Please design the outer rear panel of a coffee counter cabinet; we need 200 a year. Heights are from the floor, widths from the centreline as seen from behind.

It hangs on two 40 mm square posts centred at ±532, each with 6.6 mm holes at 200, 550 and 900, reached by screws from inside. The counter above is 1,130 wide with R130 corners, and its edge is 200 behind the posts' rear faces. A light strip's underside is at 973.

Two removable covers, 840 x 360, sit at heights 325 and 775. Their M4 screws are at ±140 and ±410, 170 above and below each centre. Equipment 700 wide and 310 high behind the lower one, and 780 wide behind the upper, must be reachable.

At 545 come two mains inlets (20 mm necks, at 340 and 400 to the right) and an isolator (22 mm neck, 72 mm square body, at 180). A floor panel, two ribs and an M6 earth stud are welded inside. Expect knocks and wet mopping.

One sheet does the whole job: 1.5 mm DC01, laser cut flat with every opening, then flanged and rolled. It is powder coated against mop water, with the earth stud masked so that its lug meets bare metal. No press tool is needed for 200 a year.

The outside is 1,118 wide with R124 corners, so it stays 6 mm inside the counter's edge all round. It runs from 60 to 972 high, 1 mm under the light strip. Both ends turn in as flanges that lie flat on the posts, with three 6.4 mm holes each for press-in M5 nuts, so the skin's own screws don't show outside.

The two hatches are 800 x 320 with R10 corners. That clears the equipment and leaves a 20 mm lap under each cover, with eight 6 mm holes round each hatch for M4 rivet nuts. Between the hatches stays a band 130 high. It ties the two sides together and takes the inlets in 20.4 mm holes and the isolator in a 22.4 mm hole, clear of both covers.

CAD program (build123d, mm):

```python
"""Rear skin."""

from build123d import *

WIDTH = 1130
DEPTH = 1280
CORNER = 130
SKIN_INSET, SKIN, SKIN_FOOT, SKIN_TOP, SKIN_RETURN = 6, 1.5, 60, 972, 40
TUBE = 40
POST_X = 532
POST_Y = 420
SKIN_SCREWS = (200, 550, 900)
RIVET_NUT = 6
HATCH = (800, 320)
HATCH_AT = (325, 775)
COVER_LAP = 20
COVER_SCREWS = (-410, -140, 140, 410)
CORD_X = (400, 340)
ISOLATOR_X = 180
ISOLATOR_AT = 545
SKIN_X, SKIN_Y, SKIN_CORNER = WIDTH / 2 - SKIN_INSET, DEPTH / 2 - SKIN_INSET, CORNER - SKIN_INSET
FRAME_Y = POST_Y + TUBE / 2
CUT = Mode.SUBTRACT


def cover_screws():
    return [(x, side * (HATCH[1] + COVER_LAP) / 2) for x in COVER_SCREWS for side in (-1, 1)]


def rear_openings():
    """x, height and diameter of the holes for mains inlets, isolator and the covers' rivet nuts, as seen from outside."""
    nuts = [(x, z + dz, RIVET_NUT) for z in HATCH_AT for x, dz in cover_screws()]
    return [*[(x, ISOLATOR_AT, 20.4) for x in CORD_X], (ISOLATOR_X, ISOLATOR_AT, 22.4), *nuts]


openings = rear_openings()
hatches = HATCH_AT

x, y, end, r = SKIN_X - SKIN, SKIN_Y - SKIN, FRAME_Y + SKIN, SKIN_CORNER - SKIN
with BuildPart() as skin:
    with BuildSketch(Plane.XY.offset(SKIN_FOOT)):
        with BuildLine():
            FilletPolyline((SKIN_RETURN - x, -end), (-x, -end), (-x, -y), (x, -y), (x, -end), (x - SKIN_RETURN, -end), radius=(SKIN, r, r, SKIN))
            offset(amount=SKIN, side=Side.RIGHT)
        make_face()
    extrude(amount=SKIN_TOP - SKIN_FOOT)
    with Locations(*[Plane((side * POST_X, -FRAME_Y, z), z_dir=(0, 1, 0)) for side in (-1, 1) for z in SKIN_SCREWS]):
        Hole(3.2, 5)
    with BuildSketch(Plane.XZ.offset(SKIN_Y)):
        for x, z, d in openings:
            with Locations((x, z)):
                Circle(d / 2)
        for z in hatches:
            with Locations((0, z)):
                RectangleRounded(*HATCH, 10)
    extrude(amount=-SKIN, mode=CUT)

result = skin.part
```
